This plate closes the inboard face of a hollow, welded motor mount on a seabed crawler. Datum: the drive axis, x to the rear, y up.

- A spindle of 220 mm outside diameter is welded in on the axis. Its end, bevelled 4 mm for the weld, lies flush with the inboard face, and the brake bolts to it.
- Four suspension lugs, 19 mm thick, are welded to the inboard face at x = ±127. Their roots run from 112 to 192 mm above and below the axis.
- Worst load: 29 kN sideways on each pair of lugs, outward above and inward below, and up to 34 kN downward on the lower pair.
- A rolled rim of 6 mm wall stands behind the edge and will follow your outline.
- An M18 sensor barrel passes through at (143, -52); its hexagon, 25 across flats, seats on the face.
- One zinc anode, 76 mm across with an M10 screw, goes on the inboard face, clear of a brake of 224 mm diameter on the axis.
- The hollow must flood and drain in seawater.
- Eight a year.

The lugs set the size. Their outer corners lie at √(136.5² + 192²) = 236 mm from the axis, so a radius of 245 leaves about 9 mm for the weld. I cut the disc by laser from 12.7 mm S355, which welds readily to lugs, rim and spindle.

The centre hole is 220.2, so the spindle slides in with little gap to fill. The brake reaches 2 mm past the spindle's edge, so the inboard weld fills the bevel and is dressed flush before the brake goes on. The sensor's hole is 24 mm: 3 mm clear all round the barrel, yet just smaller than the hexagon. Two 16 mm holes at 225 mm radius, top and bottom, let air out and water in. They sit near the edge, about 6 mm inside the rim's wall, so little is trapped.

The anode's M10 thread is at (160, 58), between the brake and a lug. It is tapped after welding. The outer edge has a 0.5 mm chamfer for hands and hoses.

The model, in CadQuery:

```python
"""Inner disc."""

import math
import cadquery as cq

PLATE_13 = 12.7
CUT_PLAY = 0.2  # of a hole on the tube or boss that is welded into it; the welder dresses it to fit
EDGE_BREAK = 0.5
M10_D = 10
M18_FINE_D = 18
CARRIER_R = 245
SPINDLE_D = 220
ANGLE_SENSOR_R = 152
ANGLE_SENSOR_AT = -20
CARRIER_FLOOD, CARRIER_FLOOD_R, CARRIER_ANODE = 16, 225, (160, 58)  # the sea comes in below, and the air leaves above

ANGLE_SENSOR_SPOT = (
    ANGLE_SENSOR_R * math.cos(math.radians(ANGLE_SENSOR_AT)),
    ANGLE_SENSOR_R * math.sin(math.radians(ANGLE_SENSOR_AT)),
)

disc = (
    cq.Workplane("XY")
    .circle(CARRIER_R)
    .extrude(PLATE_13 / 2, both=True)
    .edges("%CIRCLE")
    .chamfer(EDGE_BREAK)
    .faces(">Z")
    .workplane(origin=(0, 0, 0))
    .hole(SPINDLE_D + CUT_PLAY)
    .pushPoints([ANGLE_SENSOR_SPOT])
    .hole(M18_FINE_D + 2 * 3)
    .pushPoints([(0, CARRIER_FLOOD_R), (0, -CARRIER_FLOOD_R)])
    .hole(CARRIER_FLOOD)
    .pushPoints([CARRIER_ANODE])
    .hole(M10_D)
)

result = disc
```
